Design the link between a robot's elbow and wrist. The elbow's axis is z, and the elbow drive lies on the face z = 0, from above; its housing there is Ø190. It needs a Ø140 bore 5 mm deep for the drive's 4 mm spigot, twelve M6 on Ø158 from 15°, entering 13 mm, and a 6 mm dowel there at 0°, toward the wrist (+x). A zero mark on the rim at +y meets the housing's when the arm is straight.

The wrist housing's face stands at x = 672, centred at z = −127, facing −x. It has a Ø70 bore, six M6 on Ø88 from 30°, entering 12.4 mm, and a 6 mm dowel at 0°, which there points to −z. A harness clip stands on a face 4 mm inside that bore: two M4, 12 mm apart, 26.7 mm below centre.

Three Ø3.4 wires and one Ø4 pass inside with their plugs. The elbow's torque peaks at 840 N m. Keep it light and smooth; IP54, 200 a year.

The two faces are square to each other, so the link has to turn a corner and stay hollow for the wires. I make it one sand casting in A356, laid on its side round a single core, hardened to T6 and milled at both ends.

The straight part is a Ø128 tube with a 7 mm wall. Even with the full elbow peak on it, it sees 840 N m / 76 cm³ = 11 N/mm². Toward the elbow it flares to Ø148 round a bend of 84 mm radius, and a Ø190 rim, 18 mm deep, meets the drive.

At the wrist the wall closes to a Ø44 bore through a 22 mm end, deep enough for the M6 threads. A spigot of Ø69.86, 4 mm long, centres the housing. The ring left between bore and spigot is 12.9 mm wide and takes the clip's M4 threads.

An M8 hole on the underside, 19 mm past the bend, is closed by a plug.

The part in CadQuery (millimetres):

```python
"""Forearm."""

import math
import cadquery as cq

FOREARM = 760
FOREARM_STEP = 127
# elbow module
MODULE_D = 190
SPIGOT_D = 140
FLANGE_T = 10
RING_T = 32
RING_PCD = 158
RING_M = 6
RING_SCREW = 55
DOWEL_D = 6

SPIGOT_L = 4
LINK_PLAY = 0.14  # off a pilot's diameter, where it enters a casting
TIGHT = 0.02  # off the holes that hold a dowel or bearing, and on those that slip over a dowel
LEAD_IN = 0.5
RING_SCREWS, RING_START, SIX = 12, 15, 6
PITCH = {6: 1}

WRIST_BRANCH = 88  # from the main axis to the branch's face
WRIST_BORE = 70
CAST_R = 4  # in the castings' inside corners
TICK_L, TICK_D, TICK_DEPTH = 14, 3.175, 0.3
PORT_M = 8
WRIST_PCD = 88
WRIST_M = 6
WRIST_SCREW = 30
WRIST_DOWEL = 6
WRIST_GRIP = 16
FOREARM_L = FOREARM - WRIST_BRANCH
FOREARM_D, FOREARM_WALL, BEND_R = 128, 7, 84
ELBOW_RIM, NECK_L, NECK_D, FLARE_L = 18, 32, 148, 210  # the tube flares over this length toward the elbow
FOREARM_END_T, FOREARM_END_BORE = 22, 44
CORE_PLUG_RUN = 194  # along the forearm's line, to the plug on its underside, just past the bend

CLIP_HEIGHT = 8 / 2 + 1.5 + 0.8  # half the bundle, liner and strap
BRACKET_FOOT = 25.4
BRACKET_T = 3.175
BRACKET_M = 4
BRACKET_SCREW = 8
BRACKET_PITCH = 12
BRACKET_EDGE = 5


def forearm_line(run):
    """The plane across the forearm at a distance along its line: down from the elbow's face, round the bend and out along x."""
    neck, quarter = FOREARM_STEP - BEND_R, math.pi * BEND_R / 2
    turn = min(max(run - neck, 0), quarter) / BEND_R
    origin = (BEND_R * (1 - math.cos(turn)) + max(run - neck - quarter, 0), 0, -min(run, neck) - BEND_R * math.sin(turn))
    return cq.Plane(origin=origin, xDir=(0, 1, 0), normal=(math.sin(turn), 0, -math.cos(turn)))


def flare_r(run):
    """The forearm's outside radius at a distance along its line."""
    return (FOREARM_D + (NECK_D - FOREARM_D) * (1 - (run - NECK_L) / FLARE_L) ** 2) / 2


def bent_tube(inset, length):
    """The flared bend and the straight tube, set in from the forearm's outside."""
    runs = [NECK_L + FLARE_L * k / 10 for k in range(11)]
    sections = [cq.Workplane(forearm_line(run)).circle(flare_r(run) - inset).val() for run in runs]
    bend = cq.Workplane(obj=cq.Solid.makeLoft(sections))
    start = forearm_line(NECK_L + FLARE_L)
    straight = cq.Workplane(start).circle(FOREARM_D / 2 - inset).extrude(length - start.origin.x)
    return bend.union(straight)


def forearm_body():
    r, neck = MODULE_D / 2, NECK_D / 2
    section = (
        cq.Sketch()
        .polygon([(0, -NECK_L), (neck, -NECK_L), (neck + 1, -ELBOW_RIM - 3), (r, -ELBOW_RIM), (r, 0), (0, 0), (0, -NECK_L)])
        .vertices(cq.selectors.NearestToPointSelector((r, -ELBOW_RIM, 0)))
        .fillet(3)
        .reset()
        .vertices(cq.selectors.NearestToPointSelector((neck + 1, -ELBOW_RIM - 3, 0)))
        .fillet(9)
        .reset()
    )
    flange = cq.Workplane("XZ").placeSketch(section).revolve(360, (0, 0, 0), (0, 1, 0))
    return bent_tube(0, FOREARM_L + SPIGOT_L).union(flange)


FOREARM_END = cq.Plane(origin=(FOREARM_L, 0, -FOREARM_STEP), xDir=(0, 0, -1), normal=(1, 0, 0))
CORE_PLUG = cq.Plane(
    origin=forearm_line(CORE_PLUG_RUN).origin - cq.Vector(0, 0, flare_r(CORE_PLUG_RUN)),
    xDir=(1, 0, 0),
    normal=(0, 0, -1),
)


def forearm_room():
    neck = cq.Workplane("XY", origin=(0, 0, -NECK_L)).circle(NECK_D / 2 - FOREARM_WALL).extrude(NECK_L + 9)
    end_bore = (
        cq.Workplane(FOREARM_END)
        .workplane(offset=SPIGOT_L + 9)
        .circle(FOREARM_END_BORE / 2)
        .extrude(-(FOREARM_END_T + SPIGOT_L + 10))
    )
    return (
        bent_tube(FOREARM_WALL, FOREARM_L - FOREARM_END_T)
        .faces(">X")
        .edges()
        .fillet(CAST_R)
        .union(neck)
        .union(end_bore)
    )


def round_the_spigot():
    """What is milled off the wrist end to leave the spigot that the wrist housing is centred on."""
    spigot, outside = (WRIST_BORE - LINK_PLAY) / 2, FOREARM_D / 2 + 1
    return (
        cq.Workplane("XZ", origin=(FOREARM_L, 0, -FOREARM_STEP))
        .polyline([(0, spigot), (0, outside), (SPIGOT_L, outside), (SPIGOT_L, spigot - LEAD_IN), (SPIGOT_L - LEAD_IN, spigot)])
        .close()
        .revolve(360, (0, 0, 0), (1, 0, 0))
    )


elbow_seat = (
    cq.Workplane("XZ")
    .polyline([
        (0, -SPIGOT_L - 1),
        (SPIGOT_D / 2, -SPIGOT_L - 1),
        (SPIGOT_D / 2, -LEAD_IN),
        (SPIGOT_D / 2 + 0.5, 0),
        (0, 0),
    ])
    .close()
    .revolve(360, (0, 0, 0), (0, 1, 0))
)

forearm = forearm_body().cut(forearm_room()).cut(elbow_seat).cut(round_the_spigot())

# ring screws and ring dowel
elbow_face = cq.Workplane("XY")
grip = RING_SCREW - FLANGE_T - RING_T
forearm = (
    forearm.copyWorkplane(elbow_face)
    .polarArray(RING_PCD / 2, RING_START, 360, RING_SCREWS)
    .hole(RING_M, grip + 1.5 * PITCH[RING_M] + 0.5)
    .copyWorkplane(elbow_face)
    .pushPoints([(RING_PCD / 2, 0)])
    .hole(DOWEL_D - TIGHT, 2 * DOWEL_D)
)

# wrist screws and wrist dowel
wrist_face = cq.Workplane(FOREARM_END)
forearm = (
    forearm.copyWorkplane(wrist_face)
    .polarArray(WRIST_PCD / 2, 30, 360, SIX)
    .hole(WRIST_M, WRIST_SCREW - WRIST_GRIP + 0.5)
    .copyWorkplane(wrist_face)
    .pushPoints([(WRIST_PCD / 2, 0)])
    .hole(WRIST_DOWEL - TIGHT, 12)
)

# bracket screws
bracket_x = CLIP_HEIGHT + BRACKET_FOOT - BRACKET_EDGE
forearm = (
    forearm.copyWorkplane(wrist_face.workplane(offset=SPIGOT_L))
    .pushPoints([(bracket_x, side * BRACKET_PITCH / 2) for side in (-1, 1)])
    .hole(BRACKET_M, BRACKET_SCREW - BRACKET_T + 1.5)
)

# core plug
core_plug = cq.Workplane(CORE_PLUG).workplane(offset=1).circle(PORT_M / 2).extrude(-(FOREARM_WALL + 2))
forearm = forearm.cut(core_plug)

# a zero mark that runs in from the seam; with the joint at zero it meets its mate
zero_mark = (
    cq.Workplane("XY")
    .center(0, MODULE_D / 2 + TICK_D / 2 - TICK_DEPTH)
    .circle(TICK_D / 2)
    .extrude(-TICK_L)
)
forearm = forearm.cut(zero_mark)

result = forearm
```
